- Closes one end of a pump's crankcase, keeps the crankshaft's ball bearing in place and carries the shaft seal.
- Datum: the case's joint face, a Ø102 mm boss; outward is positive.
- The bearing (6306, Ø72 mm) sits in a Ø71.98 mm bore with its outer face at -3.1 mm. Only its outer ring may be touched, and it needs about 0.2 mm of end play.
- The case has four M6 holes on 62 × 62 mm, and a recess round the bore, Ø77.3 mm and 1.6 mm deep, for a 2 mm O-ring.
- The shaft is Ø29.9 mm here and takes a 30 × 47 × 7 mm lip seal. A pulley may begin at +18 mm.
- Oil splash inside, hose water outside.
- 6,000 a year, two per pump.

One casting does three jobs here, so its diameters must be concentric. I die-cast it in A380, machine the joint face, spigot and seal seat, and paint it.

The spigot is 71.93 mm across, 0.05 mm under the bore, and centres the seal on the shaft. It reaches in 2.9 mm, which leaves the bearing 0.2 mm of play. Its 63 mm bore keeps it clear of the inner ring.

The flange is 6 mm thick and flat where it closes the O-ring's recess, and squeezes the 2 mm cord by 20%. A hub raises the middle to 12 mm, well short of the pulley. The lip seal is pressed in from the inside against a shoulder at 9 mm, and the 41 mm mouth beyond it lets the shaft through.

The outer walls lean 3° for the die. The four screw holes are cored with the same draft.

CAD program (CadQuery, mm):

```python
"""Bearing cover. z = 0 lies on the case; the spigot traps the bearing's outer ring, with a little end play."""

from math import radians, tan
import cadquery as cq

DRAFT = 1.5
RUN = 0.05  # play of a running or slip fit
M6_CLEAR = 6.6
BOSS_D = 102
COVER_GRID = 62
COVER_T, COVER_HUB, COVER_HUB_H, COVER_MOUTH = 6, 55, 6, 41
SPIGOT_H = 2.9
SPIGOT_BORE = 63
SHAFT_SEAL_D = 47
SHAFT_SEAL_Z = 9
BEARING_D = 72
BEARING_SEAT = BEARING_D - 0.02
COVER_SCREWS = [(s * COVER_GRID / 2, t * COVER_GRID / 2) for s in (-1, 1) for t in (-1, 1)]


def slope(angle):
    return tan(radians(angle))


def outline(*corners):
    """Half the section of a round piece, from its corners as (diameter, height)."""
    return cq.Workplane("XZ").polyline([(d / 2, z) for d, z in corners]).close()


def core_pin(d, deep, draft=DRAFT):
    """A cored hole, d across at z = 0, that narrows downward."""
    return cq.Solid.makeCone(d / 2 - deep * slope(draft), d / 2, deep, cq.Vector(0, 0, -deep))


spigot, top, lean = BEARING_SEAT - RUN, COVER_T + COVER_HUB_H, 2 * COVER_T * slope(2 * DRAFT)
cover = outline(
    (SPIGOT_BORE, -SPIGOT_H), (spigot - 1, -SPIGOT_H), (spigot, 0.5 - SPIGOT_H), (spigot, 0), (BOSS_D, 0), (BOSS_D - lean, COVER_T),
    (COVER_HUB + lean, COVER_T), (COVER_HUB, top), (COVER_MOUTH + lean / 2, top), (COVER_MOUTH, SHAFT_SEAL_Z), (SHAFT_SEAL_D, SHAFT_SEAL_Z),
    (SHAFT_SEAL_D, 1), (SHAFT_SEAL_D + 1, 0), (SPIGOT_BORE - 2, 0),
).revolve(360, (0, 0, 0), (0, 1, 0))
cover = (
    cover.edges("%CIRCLE")
    .filter(lambda e: e.Center().z > 1 and e.radius() > COVER_HUB / 2 - 1)
    .fillet(1)
)
pins = (
    cq.Workplane("XY", origin=(0, 0, COVER_T))
    .pushPoints(COVER_SCREWS)
    .eachpoint(core_pin(M6_CLEAR + 0.6, COVER_T, 3), combine=True)
)

result = cover.cut(pins)
```
